- Job: one of four pins that centre a wafer's tape frame on the spin table of a washer.
- Seat: a plain 6 mm hole through an aluminium arm 12 mm thick. The hole's axis is 142.3 mm from the table's axis; the arm's top is the height datum.
- Frame: steel, 276 mm over its flats, lying from 0.1 to 1.3 mm above the arm. Each pin faces the middle of one flat.
- The frame comes down from above up to 2 mm off centre. It must end within 0.5 mm of centre and lift off freely.
- Load: 0.22 kg of frame and wafer, 0.5 mm off centre at 3000 rpm, pushes outward with 11 N.
- Deionised water and silicon slurry; the pin must not work loose.
- Needed: 600 a year.

The pin has to guide a thin steel edge without scraping it, in water, and stay in a plain hole. Acetal slides well, does not rust and is springy enough to snap in. It is turned from rod.

The head is 8 mm across, so its side stands at 142.3 - 4 = 138.3 mm and leaves the frame 0.3 mm of play each side. It is straight for 1.5 mm, which covers the frame's top at 1.3 mm. Above that, a cone narrows to 4 mm and catches a frame up to 2.3 mm off.

The shank is 6.08 mm, a light press in the hole. Below the arm a barb of 6.38 mm springs out and keeps the pin from rising. At 11 N the shank's bending stress is 11 x 1.3 / 22 mm³ = 0.7 MPa, so strength decides nothing here.

The model, in OpenSCAD:

```openscad
// Frame pin. Pressed through its arm; the barb springs out below.

$fn = 96;

SPIN_TABLE_T = 12;
FRAME_PIN = [8, 6];
PIN_BARB = 0.15;

head = FRAME_PIN[0] / 2;
shank = FRAME_PIN[1] / 2 + 0.04;
under = -SPIN_TABLE_T - 0.3;

module pin() {
    rotate_extrude()
        polygon([
            [0, under - 2],
            [shank - 0.4, under - 2],
            [shank + PIN_BARB, under - 0.5],
            [shank + PIN_BARB, under],
            [shank, under],
            [shank, 0],
            [head, 0],
            [head, 1.5],
            [head - 2, 4],
            [0, 4]
        ]);
}

pin();
```
